Two servomotors sit at the rear end of a robot's forearm and roll with it. Your part carries them and covers their belts. Datum: the forearm's axis and the joint face of the plate in front, z rearward.

That plate is 130 wide and 162 high and can be tapped M5. Two shafts come through it at x = ±26, each with a pulley 45 across that reaches z = 19. The belts run at z = 13.

The motors stand at y = ±41.8. Each is 72 square, with a 50 pilot and four M4 screws on an 80 circle, and its belt runs 17 in front of its flange. Each must slide 0.75 either way to tighten its belt, which pulls with up to 265 N. A motor weighs 2.1 kg and is 150 long.

Keep it light and dust-tight. 1,000 a year.

The belts fix the depth: 13 + 17 puts the motor face 30 mm behind the joint. What remains is a shallow cup with a flat end, and A356 cast in sand gives that shape with little metal.

The side walls are 5 mm thick. The end is 8 mm, because it carries the motors and is pulled by the belts. Its inside lies at z = 22, so the pulleys clear it by 3 mm.

Each motor's opening is 52 mm for a 50 mm pilot. That leaves 1 mm all round, enough for the 0.75 mm of sliding, and the screws alone hold the motor once the belt is tight.

Eight bosses, 16 mm across, stand inside the cup. Four take the long M5 screws to the plate, and four back the outer motor screws. The inner motor screws find enough thread in the 8 mm end.

The casting is faced on both sides, so the motor shafts stand parallel to the pulley shafts.

CAD program (CadQuery, mm):

```python
"""Belt housing. The joint face lies at z = 90 here, so each z is 90 more than in the brief."""

import math
import cadquery as cq

SIDES = (-1, 1)


def circle_of(count, diameter, start=0, centre=(0, 0)):
    return [polar(diameter / 2, start + 360 * k / count, centre) for k in range(count)]


def polar(radius, angle, centre=(0, 0)):
    return centre[0] + radius * math.cos(math.radians(angle)), centre[1] + radius * math.sin(math.radians(angle))


def both_sides(*spots):
    return [(x, side * y) for x, y in spots for side in SIDES]


def inset(outline, by):
    return [(x, y, r - by) for x, y, r in outline]


def belt_centres(teeth):
    """Distance between the two pulleys for a belt of so many teeth."""
    small, large = (n * BELT_PITCH / (2 * math.pi) for n in PULLEY_TEETH)
    centres = teeth * BELT_PITCH / 3
    for _ in range(30):
        lean = math.asin((large - small) / centres)
        centres = (teeth * BELT_PITCH - math.pi * (small + large) - 2 * lean * (large - small)) / (2 * math.cos(lean))
    return centres


DRAFT = 1.5
POCKET_DRAFT = 2
DRILL_POINT = 140
PITCH = {3: 0.5, 4: 0.7, 5: 0.8, 6: 1, 8: 1.25, 10: 1.5, 12: 1.5, 16: 1.5}  # M12 and M16 are fine threads
WRIST_MOTOR = (72, 150, 8, 50, 80, 5, 30)

BELT_PITCH = 3
PULLEY_TEETH = (15, 48)
WRIST_BELT = 66
SHAFT_Y = 26
WRIST_MOTOR_Z = math.sqrt(belt_centres(WRIST_BELT) ** 2 - SHAFT_Y**2)
DRIVE_CASE = [(0, 0, 65), (26, 68, 13), (-26, 68, 13), (0, 0, 65), (-26, -68, 13), (26, -68, 13)]
SHAFT_PLATE_FACE = 90
BELT_HOUSING_CEILING = 112
BELT_HOUSING_FACE = 120
BELT_HOUSING_SCREWS = both_sides((50, 28), (-50, 28))
BELT_HOUSING_BOSSES = BELT_HOUSING_SCREWS + both_sides((29, 71), (-29, 71))
WRIST_MOTOR_BOLTS = [spot for side in SIDES for spot in circle_of(4, WRIST_MOTOR[4], 45, (0, side * WRIST_MOTOR_Z))]


def tangent_normals(outline):
    """The way that the tangent from each circle to the next faces, in degrees."""
    return [math.degrees(math.atan2(b[1] - a[1], b[0] - a[0]) - math.acos((a[2] - b[2]) / math.dist(a[:2], b[:2]))) for a, b in zip(outline, outline[1:] + outline[:1])]


def hull(outline, z):
    """The closed profile around an outline of circles, at height z."""
    normals = tangent_normals(outline)
    profile = cq.Workplane("XY", origin=(0, 0, z)).moveTo(*polar(outline[0][2], normals[-1], outline[0]))
    for a, b, before, after in zip(outline, outline[1:] + outline[:1], normals[-1:] + normals, normals):
        middle = before + (after - before) % 360 / 2
        profile = profile.threePointArc(polar(a[2], middle, a), polar(a[2], after, a)).lineTo(*polar(b[2], after, b))
    return profile.close()


def tapped_hole(diameter, depth):
    """The room that a blind tapped hole takes, with its mouth at the origin."""
    r = diameter / 2
    size = (diameter - PITCH[diameter]) / 2
    reach = depth + 3 * PITCH[diameter]
    tip = reach + size / math.tan(math.radians(DRILL_POINT / 2))
    return (
        cq.Workplane("XZ")
        .polyline([(0, 0.01), (r, 0.01), (r, -depth), (size, -depth), (size, -reach), (0, -tip)])
        .close()
        .revolve(360, (0, 0, 0), (0, 1, 0))
        .val()
    )


def belt_housing_casting():
    case = hull(DRIVE_CASE, SHAFT_PLATE_FACE - 3).extrude(BELT_HOUSING_FACE - SHAFT_PLATE_FACE + 3, taper=DRAFT)
    room = (
        hull(inset(DRIVE_CASE, 5), SHAFT_PLATE_FACE - 4)
        .extrude(BELT_HOUSING_CEILING - SHAFT_PLATE_FACE + 4, taper=2)
        .faces(">Z")
        .edges()
        .fillet(3)
    )
    height = BELT_HOUSING_CEILING + 1 - (SHAFT_PLATE_FACE - 5)
    boss = cq.Solid.makeCone(
        8, 8 - height * math.tan(math.radians(POCKET_DRAFT)), height, cq.Vector(0, 0, 0), cq.Vector(0, 0, -1)
    )
    bosses = (
        cq.Workplane("XY", origin=(0, 0, BELT_HOUSING_CEILING + 1))
        .pushPoints(BELT_HOUSING_BOSSES)
        .eachpoint(lambda loc: boss.moved(loc), True)
    )
    below = cq.Workplane("XY", origin=(0, 0, SHAFT_PLATE_FACE - 10)).box(200, 200, 10, centered=(True, True, False))
    return case.cut(room.cut(bosses)).cut(below)


bolt_hole = tapped_hole(4, 10)

housing = (
    belt_housing_casting()
    .copyWorkplane(cq.Workplane("XY", origin=(0, 0, BELT_HOUSING_FACE)))
    # motors
    .pushPoints(both_sides((0, WRIST_MOTOR_Z)))
    .hole(WRIST_MOTOR[3] + 2)
    # motor bolts
    .pushPoints(WRIST_MOTOR_BOLTS)
    .cutEach(lambda loc: bolt_hole.moved(loc), True)
    # screws
    .pushPoints(BELT_HOUSING_SCREWS)
    .hole(5.5)
)

result = housing
```
